We need the piece that carries a wheel's stub axle under the side frame of a 70 kg wheeled machine. Take the axle's centre as datum. The frame's lower rail is steel tube, 30 mm wide and 15 mm high, with its underside 28 mm above the datum. The rail's two ends meet directly over the axle and have to be joined there. Toward the wheel end the rail is straight for 37 mm, then bends upward at 60 mm centreline radius; the other way it runs straight.

The axle is 19.9 mm in diameter. Its collar bears on the outer face, flush with the rail's side, and its plain end reaches 33 mm inward from there. The wheel's middle is 30.5 mm outboard of that face. Allow 1 kN upward at the wheel for kerbs. The floor is 102 mm below the datum; keep 50 mm clear of it. The machine works in damp workshops. Two per machine, 6,000 a year.

The axle needs two supports as far apart as the rail's width allows, and the rail's joint needs something to bridge it. A length of 100 x 30 x 2 mm steel box tube, stood on end, does both. It is sawn 65 mm long, drilled through both walls at 20 mm, and welded to rail and axle before coating.

With 1 kN at the wheel, the outer wall takes 1,000 x 59.5/28 = 2.1 kN. Over 20 x 2 mm that is 53 MPa, which mild steel carries.

The 100 mm width reaches 50 mm to each side of the rail's joint. On the wheel end's side the last 12 mm lie under the start of the bend, where the weld has to fill a gap of up to 1.2 mm. The lower edge is 37 mm below the axle, so 65 mm remain to the floor. That end stays open, and water runs out.

The model, in FreeCAD:

```python
"""Axle block. The origin is the middle of the tube; the axle's centre lies 4.5 mm above it."""

import FreeCAD as App
import Part
from FreeCAD import Vector

TUBE_W = 30
TUBE_R = 3
HOOP_LOW = 130
BLOCK_W = 100
BLOCK_H = 65
POST_T = 2
WHEEL_R = 102
AXLE_D = 20


def rounded_box(w, h, length, radius):
    box = Part.makeBox(w, h, length, Vector(-w / 2, -h / 2, -length / 2))
    upright = [e for e in box.Edges if abs(e.tangentAt(e.FirstParameter).z) > 0.99]
    return box.makeFillet(radius, upright)


def box_tube(w, h, length, wall):
    outer = rounded_box(w, h, length, TUBE_R)
    inner = rounded_box(w - 2 * wall, h - 2 * wall, length, TUBE_R - wall)
    return outer.cut(inner)


axle_hole = Part.makeCylinder(
    AXLE_D / 2,
    2 * TUBE_W,
    Vector(0, -TUBE_W, WHEEL_R - HOOP_LOW + BLOCK_H / 2),
    Vector(0, 1, 0),
)

result = box_tube(BLOCK_W, TUBE_W, BLOCK_H, POST_T).cut(axle_hole)
Part.show(result)
```
